When a robot's elbow overruns its range, a pin in the fixed ear must catch a lug on the turning barrel. The pin stands parallel to the elbow's axis, 57.5 mm from it.

Depths are measured inward from the ear's outer seat, which a reducer's case, 110 mm across and centred on the elbow's axis, covers after the pin is in.
- Ear, cast aluminium: recess 15 mm wide down to 2 mm, then a 12 mm hole down to 9.5.
- Barrel: lugs from 11 mm down, with round seats of 6 mm radius that end at 16. Between the lugs the pin runs in a groove 17 mm down, where rubber hole plugs stand up to 16.
- Drive peak torque on the stop: 178 N·m.
- Energy of the elbow at its full 355 degrees a second, with 6 kg: 46 J.
- With the reducer off, the pin must come out from outside, before the barrel can be lifted from its fork.
- Greased, enclosed, rarely hit.
- 100 a year.

At rest the drive presses on the stop with 178 / 0.0575 = 3.1 kN. It acts about 2.5 mm beyond the start of a 10 mm tip, which makes about 80 MPa in bending. C45 carries that easily. The pin is turned from bar and blackened.

The tip is 1 mm smaller in radius than the lugs' seats and ends at 15 mm, 1 mm above their floor. The shank is 11.96 mm, a slip fit, so a magnet can draw the pin. A short cone between tip and shank leads it into the hole.

A head of 14 by 1.5 mm rests on the recess's floor. The reducer's case then reaches 4.5 mm over the head's inner edge and shuts it in with 0.5 mm to spare, so no thread or glue is needed.

The weak side is the ear. Over 7.5 mm of hole the tilting pin presses its edges with up to about 230 MPa, which may mark the aluminium. After a hard stop both need a look.

A fast overrun is worse than that push. At full speed with 6 kg the elbow brings 46 J, which at 3.1 kN would need 15 mm of travel, and pin and ear give only tenths of a millimetre. So the pin alone doesn't catch it: the ear's hole gives way. A thicker pin wouldn't help, since 46 J within 0.3 mm take about 150 kN.

The speed must therefore be gone before the stop. The controls' designer is asked for an elbow drive that watches place and speed by itself, apart from the motion program, and keeps the elbow from reaching the stop at more than 10 degrees a second. The drive chosen so far has only a safe torque-off, which doesn't brake with the motor. At 178 N·m the braking takes 46 / 178 = 0.26 rad, or 15 degrees. Where the load's weight pulls along, with up to the drive's rated 80 N·m, it takes 46 / 98 = 0.47 rad, or 27 degrees. So the limit has to fall over the last 30 degrees before each end of the range.

At 10 degrees a second about 0.04 J are left. Pin and ear take up about 0.15 J if they give 0.1 mm at 3.1 kN, so this blow stays below the drive's push, and the pin is drawn for that. Until the limit is in and tested, the elbow's drive is set to at most 10 degrees a second, since even half speed brings 46 / 4 = 11.5 J. Only the limit's own test goes faster, with the watched end moved 60 degrees inward, so that the motion program can still brake if the limit fails. If the drive itself fails at speed, the ear can still give way.

CAD program (FreeCAD, mm):

```python
"""J3 stop pin."""

import FreeCAD as App
import Part
from FreeCAD import Vector

LEAD = 0.5  # lead-in chamfer of every pilot and seat
SLIP = 0.04  # play of a pilot, taken off the shaft
DOWEL_ROOM = 0.5
DISH = 6  # depth of the groove in a barrel's end
EAR_GAP = 1.5

ELBOW_BARREL, ELBOW_SEAT = 63, 74  # half widths are measured from the middle plane
J3_STOP_TIP, J3_STOP_SHANK, J3_STOP_HEAD, J3_STOP_HEAD_T = 10, 12, 14, 1.5  # the reducer's case shuts the head in
J3_STOP_ROOM = 1  # by which a lug's seat is wider in radius than the pin's tip, and between tip and hole plugs
J3_STOP_X = ELBOW_SEAT - J3_STOP_HEAD_T - DOWEL_ROOM
J3_STOP_EAR = J3_STOP_X - ELBOW_BARREL - EAR_GAP
J3_SEAT_DEPTH = DISH - J3_STOP_ROOM


def stop_pin_profile():
    """The head's underside is z = 0, 2 mm below the ear's outer seat, and the tip points to -z; a cone leads the shank into the ear."""
    tip, shank, head = J3_STOP_TIP / 2, (J3_STOP_SHANK - SLIP) / 2, J3_STOP_HEAD / 2
    end = ELBOW_BARREL - J3_SEAT_DEPTH + J3_STOP_ROOM - J3_STOP_X
    outside = [(head - LEAD, J3_STOP_HEAD_T), (head, J3_STOP_HEAD_T - LEAD), (head, 0), (shank, 0), (shank, -J3_STOP_EAR),
               (tip, tip - shank - J3_STOP_EAR), (tip, end + LEAD), (tip - LEAD, end)]
    return outside, [(0, end), (0, J3_STOP_HEAD_T)]


outside, inside = stop_pin_profile()
points = [Vector(x, 0, z) for x, z in outside + inside]
profile = Part.Face(Part.makePolygon(points + points[:1]))
pin = profile.revolve(Vector(0, 0, 0), Vector(0, 0, 1), 360)

result = pin
Part.show(result)
```
